Four posts carry the camera gimbal under a drone, 1,200 a year. Each spans from a clamp above to a damper plate below.

Take the clamp's lower face as z = 0, downward positive. That face is 12 x 8 mm, with an M4 thread 7 mm deep at its centre. The damper plate's upper face lies at z = 46; it is 2 mm thick and has a 4.5 mm hole on the post's axis, open from below.

The gimbal weighs about 1.7 kg, so a post carries 4.2 N, and the same again sideways in hard turns. The plate must come off without disturbing the clamps. All four posts must agree in length, or the plate will twist. Expect steady vibration from the rotors, outdoors.

Equal length and square ends matter more than strength here, and a lathe gives both. The post is turned from aluminium 6061 bar and anodised.

Its upper end has an M4 stud of its own, 6 mm long, for the clamp's 7 mm thread, so it tightens on its shoulder before it reaches the bottom. A relief 1.6 mm long behind the thread lets the shoulder seat flat. The lower end is tapped M4, 7.5 mm deep. An M4 x 8 screw through the 2 mm plate enters it by 6 mm.

A post that is round all along gives a spanner no hold, so undoing that screw can turn the stud out of the clamp instead. This one therefore has two milled flats, 7 mm across and 8 mm long, at mid-length, where the post is solid. Held there, it can be tightened firmly, and the plate comes off with the posts left in place. Stud and screw both go in with medium thread locker, or the rotors' vibration can work them loose.

The diameter is 8 mm, the widest that still seats fully on the clamp's 8 mm face. Sideways, 4.2 N x 46 mm = 193 N mm gives 193 / 50 mm³ = 4 MPa in the solid post. The wide shoulder keeps that bending off the stud while the joint is tight. At the upper end of the flats, 4.2 N x 27 mm = 113 N mm gives 113 / 47 mm³ = 2.4 MPa.

The part in CadQuery (millimetres):

```python
"""Gimbal post. Its stud and the plate's screw go in with medium thread locker."""

import cadquery as cq

PITCH = {2: 0.4, 2.5: 0.45, 3: 0.5, 4: 0.7, 5: 0.8}
EDGE = 0.3
THREAD_DEPTH, RELIEF = 7.5, 1.6
GIMBAL_POST_D, GIMBAL_POST_L, STUD_L = 8, 46, 6
FLATS_ACROSS, FLATS_L = 7, 8


def turned(outline):
    """A turned piece about z, from its (radius, z) corners."""
    return cq.Workplane("XZ").polyline(outline).close().revolve(360, (0, 0, 0), (0, 1, 0))


def tapped_hole(d, depth):
    """A blind thread down from z = 0, with the tap drill running three pitches further."""
    thread = cq.Workplane("XY").circle(d / 2).extrude(-depth)
    drill = cq.Workplane("XY").circle((d - PITCH[d]) / 2).extrude(-(depth + 3 * PITCH[d]))
    return thread.union(drill)


def post_outline(d, length, stud=0):
    """A round post standing on z = 0, with a threaded stud below it if one is given."""
    foot = [(0, -STUD_L), (stud / 2 - 0.5, -STUD_L), (stud / 2, 0.5 - STUD_L), (stud / 2, -RELIEF), (stud / 2 - 0.75 * PITCH[stud], -RELIEF), (stud / 2 - 0.75 * PITCH[stud], 0)] if stud else [(0, 0)]
    return [*foot, (d / 2 - EDGE, 0), (d / 2, EDGE), (d / 2, length - EDGE), (d / 2 - EDGE, length), (0, length)]


flats = (
    cq.Workplane("XY", origin=(0, 0, GIMBAL_POST_L / 2))
    .pushPoints([(side * (FLATS_ACROSS + GIMBAL_POST_D) / 2, 0) for side in (1, -1)])
    .box(GIMBAL_POST_D, GIMBAL_POST_D, FLATS_L)
)

post = (
    turned(post_outline(GIMBAL_POST_D, GIMBAL_POST_L, 4))
    .cut(tapped_hole(4, THREAD_DEPTH).translate((0, 0, GIMBAL_POST_L)))
    .cut(flats)  # a spanner holds the post here while the plate's screw is turned
)

result = post
```
